Design the non-turning ring of a helicopter swashplate, 40 a year. Three servo links push it with up to 160 N each, and it passes lift and tilt to a turning inner ring through a 25 × 37 × 7 mm ball bearing. Take the tilt centre as datum, x to the left, y aft, z up. The link balls are centred at (±28, −16) and (0, 32), all at z = −10.5. Each stands 4 mm off its seat on an M3 screw, which points outward along x for the side balls and along y for the rear one. The rear screw is a pin with an M3 thread, whose roller runs in an upright slot and keeps the ring from turning. The bearing lies from z = −14.5 to −7.5 and goes in from below. Above it the inner ring has a 28 mm shoulder, then a wider turning flange from z = −4. The eyes of the links on that flange turn with it, up to 25 mm from the axis, and reach down to z = −5.2 when they lean.

Links that reverse with every control input call for a stiff, light ring, so it is milled from 7075 plate, 8.5 mm thick.

The bearing seat is open below and ends at a 1.5 mm lip with a 34 mm bore. The lip backs the outer ring and clears the turning shoulder by 3 mm all round. Three tapped M3 holes at 21.3 mm radius take screws whose washers overlap the bearing from below, so it is held both ways without relying on the press fit. The top face stays 2 mm under the turning flange and 0.8 mm under the link eyes that turn with it.

Flat pads at x = ±24 and y = 28 put the ball centres where the links need them. Each has an M3 thread 5.5 mm deep, which stops short of the bearing seat. Between the pads the outline follows the bearing closely, with a wall of at least 4 mm.

The part in CadQuery (millimetres):

```python
"""Swash outer ring. Its bearing lies between a lip above and three washers below."""

import math
import cadquery as cq

PITCH = {3: 0.5, 4: 0.7, 5: 0.8, 6: 1.0}
LEAD_IN, TIGHT = 0.4, 0.01
BEARINGS = {"623": (3, 10, 4), "684": (4, 9, 4), "686": (6, 13, 5), "688": (8, 16, 5), "6000": (10, 26, 8),
            "6001": (12, 28, 8), "6800": (10, 19, 5), "6801": (12, 21, 5), "6805": (25, 37, 7), "6900": (10, 22, 6), "6902": (15, 28, 7)}
KEEPER_GAP = 2.8
BALL_FOOT = 4
SWASH_DROP = 10.5
SWASH_FOOT = -14.5
SIDE_BALL = (28, -16)
REAR_BALL = 32
SIDES = (1, -1)


def boss(d, at, way, length):
    return cq.Workplane(cq.Plane(origin=at, normal=way)).circle(d / 2).extrude(length)


def tapped(d, at, way, depth):
    """A blind thread, with the core drilled two pitches deeper."""
    return boss(d, at, way, depth).union(boss(d - PITCH[d], at, way, depth + 2 * PITCH[d]))


def keeper_spots(code, *angles):
    return [polar(BEARINGS[code][1] / 2 + KEEPER_GAP, angle) for angle in angles]


def polar(r, degrees):
    return r * math.cos(math.radians(degrees)), r * math.sin(math.radians(degrees))


SWASH_KEEPERS = keeper_spots("6805", 30, 150, 270)

(side_x, side_y), rear = (SIDE_BALL[0] - BALL_FOOT, SIDE_BALL[1]), REAR_BALL - BALL_FOOT
right = [(4, -25), (side_x, side_y - 4), (side_x, side_y + 4), (22, 13.5), (4, 24), (4, rear)]
left = [(-x, y) for x, y in reversed(right)]
ring = cq.Workplane("XY", origin=(0, 0, SWASH_FOOT)).polyline(right + left).close().extrude(-6 - SWASH_FOOT)
for corner_y, r in ((-25, 10), (13.5, 5), (24, 3.2)):
    ring = ring.edges("|Z").filter(lambda e: abs(e.Center().y - corner_y) < 0.01).fillet(r)

# N7, for the standard bearing of that number
_, outside, width = BEARINGS["6805"]
ring = (
    ring.cut(boss(outside - TIGHT, (0, 0, SWASH_FOOT), (0, 0, 1), width))
    .faces("<Z").edges(cq.selectors.RadiusNthSelector(-1)).chamfer(LEAD_IN)
    .cut(boss(34, (0, 0, -6), (0, 0, -1), 2))
)
for x, y in SWASH_KEEPERS:
    ring = ring.cut(boss(3, (x, y, -6), (0, 0, -1), -6 - SWASH_FOOT))
ring = ring.cut(tapped(3, (0, rear, -SWASH_DROP), (0, -1, 0), 5.5))
for side in SIDES:
    ring = ring.cut(tapped(3, (side * side_x, side_y, -SWASH_DROP), (-side, 0, 0), 5.5))

result = ring
```
